Technicians reach a robot's electronics through this door, which also carries the cooling fans. Datum: door opening's centre line, heights from the ground.

- Fixed edges: side sheets at x = ±213.4, a panel's top at 372.2, the lower edge of the console's front sheet at 843. A steel frame lies behind the side and top edges.
- Two surface hinges on the left, at heights 446 and 762; M3 screws at x = -205, ±9 mm.
- A quarter-turn lock, Ø19 with flats 16 apart, at x = 171, height 605.
- Four axial fans, 80 mm square and about 90 g each with guard, at x = ±89, heights 503 and 713. M4 screws on a 71.5 mm square; air opening Ø76.
- Outer face flush with the cabinet.
- 40 a year, indoors.

Frame, lock and hinges hold the door flat, so it can be a plain sheet without folded edges. It is laser-cut from 2 mm DC01, flush with the skins beside it.

Its size, 424.4 x 468.2 mm, leaves 1.2 mm at the sides, 1.6 below and 1 at the top, enough to swing without rubbing. The corners have R2.

With its fans the door weighs about 3.3 kg. Hanging 213 mm from the hinge line, that pulls the upper hinge with 3.3 x 9.81 x 213 / 316 = 22 N, little for two M3 screws.

Each fan has a Ø76 opening, with 102 mm of sheet between neighbours across the door. The lock's hole is Ø19.2 with flats 16.2 apart, so the body cannot turn with the key. The flat door may drum with the fans; that needs a test.

The part in OpenSCAD (millimetres):

```openscad
// Front door, lying on its back: x runs from the centre line, y is the height from the ground, and the outer face is at z = 0.

$fn = 96;

// ISO 273, medium
CLEAR_3 = 3.4;
CLEAR_4 = 4.5;

function grid(xs, ys) = [for (x = xs, y = ys) [x, y]];
function both(size) = [-size, size];

SHEET = 2;
SEAM = 0.8;
DOOR_R = 2;
SEAM_Z = 843;
FRONT_HALF = 213;
FRONT_DOOR_Z = 373;
FRONT_HINGE_Z = [446, 762];
FRONT_LOCK = [171, 605];
DOOR_HINGE_SPOTS = grid([8], both(9));
LOCK_D = 19;
FAN_SQUARE = 71.5;
FAN_HOLE = 76;
FAN_SPOTS = grid(both(89), [503, 713]);
FAN_HOLES = grid(both(FAN_SQUARE / 2), both(FAN_SQUARE / 2));

// Round holes in the sketch at hand.
module pierce(spots, d) {
    for (spot = spots)
        translate(spot) circle(d = d);
}

module between(x0, x1, y0, y1) {
    translate([x0, y0]) square([x1 - x0, y1 - y0]);
}

function moved(spots, by) = [for (spot = spots) spot + by];

// Screws of the fixed leaves (side -1) or of the door's leaves (side 1).
function hinge_spots(seam, heights, side) =
    [for (z = heights, spot = DOOR_HINGE_SPOTS) [seam + side * spot[0], z + spot[1]]];

// A round hole with two flats keeps the lock from turning.
module lock_hole(at) {
    translate(at)
        intersection() {
            circle(r = LOCK_D / 2 + 0.1);
            square([LOCK_D - 2.8, 2 * LOCK_D], center = true);
        }
}

module outline() {
    difference() {
        offset(r = DOOR_R) offset(delta = -DOOR_R)
            between(-FRONT_HALF + SEAM, FRONT_HALF - SEAM, FRONT_DOOR_Z + SEAM, SEAM_Z - 1);
        pierce(FAN_SPOTS, FAN_HOLE);
        for (at = FAN_SPOTS)
            pierce(moved(FAN_HOLES, at), CLEAR_4);
        pierce(hinge_spots(-FRONT_HALF, FRONT_HINGE_Z, 1), CLEAR_3);
        lock_hole(FRONT_LOCK);
    }
}

module door() {
    translate([0, 0, -SHEET])
        linear_extrude(height = SHEET) outline();
}

door();
```
